- The plug-in end of a robot torch's neck: the neck must come off in seconds and go back at the same angle.
- Datum: the flat end face of the torch core.
- Core: an 18 mm socket 21 mm deep, and a 3 mm pin 12 mm off axis that stands out 2.5 mm.
- Union nut: inside 30.5 mm, with its shoulder 5 mm beyond the datum; the way through it is 26.3 mm.
- Neck: copper tube of 22.2 mm outside and 14.2 mm bore, starting at that shoulder and joined for good.
- A 4 mm wire liner runs through the middle, with argon round it. No gas may escape.
- 195 A rms passes; the neck gets hot.
- 400 per year.

It is turned from brass in one piece, 45 mm long, with three zones.

The 18 mm spigot is 20 mm long and centres the neck. A groove 12 mm from the joint holds a 1.5 mm O-ring, squeezed by a fifth, for the gas.

The collar is 30 mm across and 5 mm thick. The nut draws it onto the core's face, and some 370 mm² of metal contact carries the current at about 0.5 A/mm². The spigot therefore needs no tight electrical fit. A 3.03 mm hole in the collar slips over the pin and sets the angle.

Behind the collar, a 26 mm skirt with a 22.3 mm bore takes 20 mm of the neck tube for silver brazing, and still passes the nut. The 11 mm bore leaves the gas a wide ring round the liner.

CAD program (FreeCAD, mm):

```python
"""Neck plug. The core's end face lies at z = -258; the spigot points up from it (+z), and the neck runs down."""

import math
import FreeCAD as App
import Part
from FreeCAD import Vector

LEAD_IN = 0.5
SLIP = 0.04
PIN_PLAY = 0.03
NECK_START = -263
CORE_BORE = 11
CORE_END = -258
NECK_SPIGOT = 18
NECK_SOCKET = 20
NECK_PIN_AT = (-12, 0)


def broken(profile, edge=LEAD_IN):
    """A turned profile of (diameter, level) with its square outside corners chamfered."""
    points = [Vector(d / 2, 0, z) for d, z in profile]
    sense = math.copysign(1, sum(a.cross(b).y for a, b in zip(points, points[1:] + points[:1])))
    out = []
    for k, p in enumerate(points):
        a, b = p - points[k - 1], points[(k + 1) % len(points)] - p
        shortest = min(a.Length, b.Length)
        a.normalize()
        b.normalize()
        square = sense * a.cross(b).y > 0.99 and p.x > 2.5 and shortest > 2.4 * edge
        out += [p - a * edge, p + b * edge] if square else [p]
    return out


def spin(points):
    """Revolves a closed outline of points in the XZ plane about Z."""
    section = Part.Face(Part.makePolygon(points + points[:1]))
    return section.revolve(Vector(0, 0, 0), Vector(0, 0, 1), 360)


NECK_GROOVE = CORE_END + 12
NECK_PLUG = broken([(CORE_BORE, CORE_END + NECK_SOCKET), (NECK_SPIGOT - SLIP, CORE_END + NECK_SOCKET), (NECK_SPIGOT - SLIP, NECK_GROOVE + 1), (15.6, NECK_GROOVE + 1),
                    (15.6, NECK_GROOVE - 1), (NECK_SPIGOT - SLIP, NECK_GROOVE - 1), (NECK_SPIGOT - SLIP, CORE_END), (30, CORE_END), (30, NECK_START), (26, NECK_START),
                    (26, NECK_START - NECK_SOCKET), (22.3, NECK_START - NECK_SOCKET), (22.3, NECK_START), (CORE_BORE, NECK_START)])

piece = spin(NECK_PLUG)

# pin hole
pin_hole = Part.makeCylinder((3 + PIN_PLAY) / 2, 3, Vector(*NECK_PIN_AT, CORE_END - 3))
piece = piece.cut(pin_hole)

result = piece
Part.show(result)
```
